This piece joins a drone's landing leg, a 25 mm carbon tube with a 1 mm wall, to its pivot and its drive. The pivot is a 9.95 mm axle with shoulders 30.2 mm apart; the tube's axis passes 10 mm inboard of it, and 28 mm down the tube from the pivot a 7.95 mm pin, parallel to the axle, crosses the tube's axis and carries a link whose near face is 16 mm in front of the middle plane, behind a 1.6 mm washer. An E-clip, in a groove that starts 14.25 mm behind that plane, holds the pin at the rear, and the same piece serves the right and the left leg. A hard landing brings 2 kN from the link and bends the tube with 41 N m where it enters, the tube must be replaceable, and 400 pieces are needed a year.

Pivot, tube and pin must hold their places to each other, so one block of 6061 carries all three, milled in two set-ups on a five-axis machine, or three on a plain mill. The tube stands 35 mm deep in a 25.1 mm socket with a 30 mm outside. A slit 19 mm long and an M3 screw through an ear clamp it, so it can be changed.

The 8 mm pin hole runs through both walls and guides the drill for the tube. Flats cut to 14.2 mm from the middle make room for the washer, with about 0.2 mm to spare, and for the clip at the rear; on the other leg they change places. The link's overhang puts some 2.3 kN on the front wall; over 1.65 mm of aluminium and 1 mm of tube that is about 109 MPa.

The head is 30 mm wide, 0.2 mm less than the gap, and round about a 10 mm bore with 3 mm of wall. Only 1 mm stands between bore and socket at the thinnest, but a landing presses the axle toward the outer side.

The part in CadQuery (millimetres):

```python
"""Leg holder. The origin lies on the tube's axis, in the middle plane, 10 mm inboard of the pivot: x runs down the tube, y outboard, and z forward on the right leg, rearward on the left."""

import math
import cadquery as cq

CLEAR = {2.5: 2.9, 3: 3.4, 4: 4.5, 5: 5.5}  # clearance holes
LEAD_IN = 0.4
TUBE_PLAY = 0.1
CLAMP_SLIT = 1
LINK_HOLE = 8
LEG_D = 25
LEG_OFFSET = 10
HOLDER_D, HOLDER_BORE, HOLDER_FROM, HOLDER_END, HOLDER_HEAD_R, HOLDER_BLEND = 30, LEG_D + TUBE_PLAY, 6, 41, 8, 5
HOLDER_EAR_L, HOLDER_EAR_T, HOLDER_EAR_Y, HOLDER_SCREW_Y, HOLDER_SLIT_L = 8, 10, 21, 17.3, 19
HOLDER_PIN_X, HOLDER_FLAT, HOLDER_FLAT_D, HOLDER_SEAT_D = 28, 14.2, 17, 6.4
AXLE_D = 10
SIDES = (1, -1)  # the two flats, toward +z and -z


def polar(radius, angle, origin=(0, 0)):
    return origin[0] + radius * math.cos(math.radians(angle)), origin[1] + radius * math.sin(math.radians(angle))


def heading(a, b):
    return math.degrees(math.atan2(b[1] - a[1], b[0] - a[0]))


def tangent_point(point, centre, radius, side):
    """Where a line from the point touches the circle."""
    return polar(radius, heading(centre, point) + side * math.degrees(math.acos(radius / math.dist(point, centre))), centre)


def holder_section():
    """Across the leg: the socket, and the rib from which the clamp's ear is cut."""
    length = HOLDER_END - HOLDER_FROM
    rib = cq.Workplane("XY", origin=(HOLDER_FROM, 0, 0)).box(
        length, HOLDER_EAR_Y + 1, HOLDER_EAR_T, centered=(False, False, True)
    )
    return (
        cq.Workplane("YZ", origin=(HOLDER_FROM, 0, 0))
        .circle(HOLDER_D / 2)
        .extrude(length)
        .union(rib)
        .edges("|X")
        .filter(lambda e: 1 < e.Center().y < HOLDER_D / 2)
        .fillet(HOLDER_BLEND)
    )


def holder_side():
    radius, head, ear_x = HOLDER_D / 2, (0, LEG_OFFSET), HOLDER_END - HOLDER_EAR_L
    corner, neck = (HOLDER_FROM - 3, -radius - 0.1), (HOLDER_FROM + 8, radius + 0.1)
    start, end = tangent_point(corner, head, HOLDER_HEAD_R, -1), tangent_point(neck, head, HOLDER_HEAD_R, 1)
    return (
        cq.Workplane("XY")
        .moveTo(*start)
        .lineTo(*corner)
        .lineTo(HOLDER_END, corner[1])
        .lineTo(HOLDER_END, HOLDER_EAR_Y)
        .lineTo(ear_x, HOLDER_EAR_Y)
        .lineTo(ear_x - 5, neck[1])
        .lineTo(*neck)
        .lineTo(*end)
        .threePointArc(polar(HOLDER_HEAD_R, 135, head), start)
        .close()
        .extrude(HOLDER_D, both=True)
        .edges("|Z")
        .filter(lambda e: abs(e.Center().y - neck[1]) < 0.01)
        .fillet(HOLDER_BLEND)
        .edges("|Z")
        .filter(lambda e: abs(e.Center().y - HOLDER_EAR_Y) < 0.01)
        .fillet(2.5)
    )


bore = HOLDER_BORE / 2
socket = (
    cq.Workplane("XY")
    .polyline([(HOLDER_FROM, 0), (HOLDER_FROM, bore), (HOLDER_END - LEAD_IN, bore), (HOLDER_END, bore + LEAD_IN), (HOLDER_END, 0)])
    .close()
    .revolve(360, (0, 0, 0), (1, 0, 0))
)
head_block = cq.Workplane("XY", origin=(HOLDER_FROM - HOLDER_D / 2, 0, 0)).box(HOLDER_D, 2 * HOLDER_D, HOLDER_D)
holder = holder_section().union(head_block).intersect(holder_side()).cut(socket)

axle_hole = cq.Workplane("XY").center(0, LEG_OFFSET).circle(AXLE_D / 2).extrude(HOLDER_D, both=True)
link_hole = cq.Workplane("XY").center(HOLDER_PIN_X, 0).circle(LINK_HOLE / 2).extrude(HOLDER_D, both=True)
holder = holder.cut(axle_hole).cut(link_hole)
for s in SIDES:
    flat = cq.Workplane("XY", origin=(HOLDER_PIN_X, 0, s * (HOLDER_FLAT + 1))).cylinder(2, HOLDER_FLAT_D / 2)
    holder = holder.cut(flat)

slit = cq.Workplane("XY", origin=(HOLDER_END, 0, 0)).box(
    2 * HOLDER_SLIT_L, HOLDER_D, CLAMP_SLIT, centered=(True, False, True)
)
holder = holder.cut(slit)

screw = cq.Workplane("XY", origin=(HOLDER_END - HOLDER_EAR_L / 2, HOLDER_SCREW_Y, 0))
holder = (
    holder.cut(screw.circle(3 / 2).extrude(HOLDER_D, both=True))
    .cut(screw.circle(CLEAR[3] / 2).extrude(HOLDER_D))
    .cut(screw.workplane(offset=HOLDER_EAR_T / 2).circle(HOLDER_SEAT_D / 2).extrude(HOLDER_D))
)

result = holder
```
